Two code-reading cameras sit back to back on the vertical turning axis of a transport robot, one looking at the floor and one at the load above. They need a common mount. Each weighs 140 g and has a 12 mm centring spigot 3 mm long, and two M4 screws at 31 mm radius through ears 3 mm thick. The lower camera's screws lie on the robot's cross axis; the upper camera is turned 45° from that.

Four M5 pillars stand at ±36 mm in both directions from the turning axis and present a level top. Pins of the lift pass 47 mm to the left and right of the axis. The robot brakes at 1.2 m/s², and both cameras must stay centred on the axis. 500 are needed each year.

What matters is that both cameras share one axis, so a single reamed 12 mm hole centres them. Each spigot enters from its own face. Together they take 6 mm, and the plate is 6.35 mm thick, so they don't touch.

The same thickness gives the M4 threads enough depth: an 8 mm screw through a 3 mm ear engages 5 mm. The 45° turn puts the two pairs of threads about 24 mm apart, so each camera can be removed alone.

I cut the plate by laser from 5052-H32, then ream and tap it. Braking puts less than 1 N on the cameras, so strength decides nothing and the plate needs no ribs. It is 90 mm square with R8 corners, which leaves 2 mm to the passing lift pins. Four 5.5 mm clearance holes fit the pillars. Tumbling takes off the burrs.

The part in build123d (millimetres):

```python
"""Camera bridge."""

import math
from build123d import *

HIGH = (Align.CENTER, Align.CENTER, Align.MAX)
SIDES = (1, -1)


def polar(radius, angle):
    return radius * math.cos(math.radians(angle)), radius * math.sin(math.radians(angle))


def circle_of(count, diameter, start=0, at=(0, 0)):
    return [(at[0] + x, at[1] + y) for x, y in (polar(diameter / 2, start + 360 * k / count) for k in range(count))]


def corners_of(dx, dy, at=(0, 0)):
    return [(at[0] + s * dx / 2, at[1] + t * dy / 2) for s in SIDES for t in SIDES]


BAR_T = 6.35
CLEAR = {3: 3.4, 4: 4.5, 5: 5.5, 6: 6.6, 8: 9, 10: 11}
LEAD_IN = 0.5
BRIDGE_W = 90
BRIDGE_POSTS = corners_of(72, 72)
CAMERA_EAR, CAMERA_PILOT, CAMERA_TURN = 31, 12, 45
CAMERA_SCREWS = circle_of(2, 2 * CAMERA_EAR) + circle_of(2, 2 * CAMERA_EAR, CAMERA_TURN)


def holes(points, d, plane=Plane.XY, reach=400):
    """Through holes square to a plane."""
    with Locations(plane), Locations(*points):
        Cylinder(d / 2, reach, mode=Mode.SUBTRACT)


def countersinks(points, d, mouth, plane):
    with Locations(plane), Locations(*points):
        Cone(d / 2 - 0.2, mouth / 2, (mouth - d) / 2 + 0.2, align=HIGH, mode=Mode.SUBTRACT)


def seats(points, d, thickness):
    """Reamed or bored holes through a piece that lies on z = 0, with a lead-in at both mouths."""
    holes(points, d)
    countersinks(points, d, d + 2 * LEAD_IN, Plane.XY.offset(thickness))
    countersinks([(x, -y) for x, y in points], d, d + 2 * LEAD_IN, Plane((0, 0, 0), (1, 0, 0), (0, 0, -1)))


def slab(length, width, z0, z1, radius=0, at=(0, 0), mode=Mode.ADD, taper=0):
    with BuildSketch(Plane.XY.offset(z0), mode=Mode.PRIVATE) as outline:
        with Locations(at):
            RectangleRounded(length, width, radius) if radius else Rectangle(length, width)
    extrude(outline.sketch, amount=z1 - z0, taper=taper, mode=mode)


with BuildPart() as bridge:
    slab(BRIDGE_W, BRIDGE_W, 0, BAR_T, 8)
    holes(BRIDGE_POSTS, CLEAR[5])
    holes(CAMERA_SCREWS, 4)
    seats([(0, 0)], CAMERA_PILOT, BAR_T)  # centres both cameras

result = bridge.part
```
